In an air-driven oil pump, a 5.96 mm hardened plunger enters a pocket 12 mm in diameter and 10 mm deep. A rod seal and its back-up ring lie in the pocket, and the ring's top is 4 mm below the mouth. Design the bush that guides the plunger above them and holds them in against oil at up to 79 MPa. A nut with a flat roof and a 7.5 mm hole screws over the outside of the pocket and must press on the bush, not on the pocket's rim. The plunger makes about four strokes a second, in moist exhaust air, and is pushed in from above at assembly. 8,000 a year.

The plunger is hard and the air is wet, so the bush is free-cutting brass: it does not rust and will wear before the plunger does. It is turned and reamed from bar in one chucking, so bore and outside are true to each other.

It is 5 mm long. That fills the 4 mm above the back-up ring and leaves 1 mm proud, so the nut's roof meets the bush first. The outside is 11.97 mm, an easy push into the pocket, and the 6 mm bore gives the plunger 0.04 mm.

Oil on the seal pushes up with 79 x 84.8 mm² = 6.7 kN. The bush passes this to the roof over a ring from 7.5 to 11.4 mm, at 117 MPa. A countersink at the top leads the plunger's tip in.

The model, in OpenSCAD:

```openscad
// Gland bush.

$fn = 96;

AIR_PLUNGER_D = 6;
ROD_SEAL_D = 12;
BUSH_L = 5;

CHAMFER = 0.3;
CSK_D = AIR_PLUNGER_D + 0.8;

bush_r = (ROD_SEAL_D - 0.03) / 2;
bore_r = AIR_PLUNGER_D / 2;
csk_r = CSK_D / 2;
csk_depth = csk_r - bore_r; // 90 degree countersink

rotate_extrude()
    polygon([
        [bore_r, 0],
        [bush_r, 0],
        [bush_r, BUSH_L - CHAMFER],
        [bush_r - CHAMFER, BUSH_L],
        [csk_r, BUSH_L],
        [bore_r, BUSH_L - csk_depth]
    ]);
```
